A joint brake is released by a solenoid, and this lever carries its push to a sliding plate. Datum: the motor shaft's axis and the top of the brake disc.

The pivot is a Ø2.5 pin, 42 mm to one side of the axis and 5.5 mm up, between two ears 13 mm apart. The solenoid stands 42 mm to the other side. It pushes down by 5 mm, and its tip ends at height 11. The plate's top must then be at 5.5. When the current goes, four springs lift the plate by 2.5 mm. They press with 2.7 N in all while it is held down. The plate offers two ears to push on, 8 mm wide and reaching 35.5 mm from the axis, square to the line from pivot to solenoid.

A toothed wheel of Ø53 spins between heights 10.4 and 12.4 and must stay free. A finger on the plunger's top must work the lever too. Dry and inside a closed housing. We need 1,800 a year.

Pivot, plate and solenoid lie in line at −42, 0 and +42 mm, so the lever halves the solenoid's 5 mm to the plate's 2.5 and needs only 2.7 / 2 = 1.35 N at the tip.

The toothed wheel is in the way of a straight bar. I lead the lever round it as a closed ring, 3.5 mm wide with a Ø58.6 opening, which clears the teeth by 2.7 mm. A fork open at one end would twist more easily and push one side of the plate first.

Two toes, 3 mm wide, are bent down 34 mm from the axis and press on the plate's ears. Both lie on its centre line, so it goes down level. Two more flaps form the pivot ears, 12.4 mm over their outsides, with 0.3 mm of play to the bracket on each side. The tail reaches under the plunger, so a finger on the plunger moves the lever just as the coil does.

With forces this low, 1.2 mm DC01 is ample. It is laser cut, bends without cracking and is zinc plated.

The part in OpenSCAD (millimetres):

```openscad
// Large brake lever, drawn lying on its back: z = 0 is its top face, 11 above the brake disc when the solenoid has pushed, and z points down to the disc.

$fn = 192;

SLIDER = 3;
BRACKET = 1.5;
LEVER = 1.2;
BRAKE_STROKE = 2.5;  // of the sliding plate; the lever halves the solenoid's stroke
GUIDE_LENGTH = 8;
SLIDER_Z = GUIDE_LENGTH - SLIDER - BRAKE_STROKE;
LEVER_TOP = 11;
LEVER_RING = 3.5;
PIVOT_D = 2.5;
PIVOT_Z = 5.5;
PIVOT_LENGTH = 16;
EAR = 6;
BEND = 1;
LEVER_HALF = PIVOT_LENGTH / 2 - BRACKET - 0.3;

lever_r = 42;
toe_r = 33;

ear_x = LEVER_HALF - LEVER - BEND;
toe_width = 3;
eps = 0.01;

// A flap bent up square from a sheet on z = 0. Its bend starts at that point and leads the way of that angle.
module flap(at, way, width, height, thickness) {
    outer = BEND + thickness;
    translate(at) rotate(way) rotate([90, 0, 0])
        linear_extrude(width, center = true) {
            translate([-eps, 0]) square([eps, thickness]);
            intersection() {
                translate([0, outer]) difference() {
                    circle(outer);
                    circle(BEND);
                }
                square(outer);
            }
            translate([BEND, outer]) square([thickness, height - outer]);
        }
}

// Two ears and two toes, with the lever lying on its back.
module lever_flaps() {
    for (side = [1, -1]) {
        flap([side * ear_x, -lever_r, 0], 90 - side * 90, EAR, LEVER_TOP - PIVOT_Z + EAR / 2, LEVER);
        flap([side * toe_r, 0, 0], 90 - side * 90, toe_width, LEVER_TOP - SLIDER_Z - SLIDER, LEVER);
    }
}

// A ring round the ratchet, with the pivot at one end and the tail for the solenoid at the other.
module lever_web() {
    rim = toe_r - 0.2;
    reach = lever_r + EAR / 2;
    difference() {
        union() {
            circle(rim);
            square([2 * toe_r, toe_width], center = true);
            translate([-ear_x, -reach]) square([2 * ear_x, reach]);
            translate([-EAR / 2, 0]) square([EAR, reach]);
        }
        circle(rim - LEVER_RING);
    }
}

difference() {
    union() {
        linear_extrude(LEVER) lever_web();
        lever_flaps();
    }
    translate([0, -lever_r, LEVER_TOP - PIVOT_Z]) rotate([0, 90, 0])
        cylinder(d = PIVOT_D + 0.1, h = PIVOT_LENGTH, center = true);
}
```
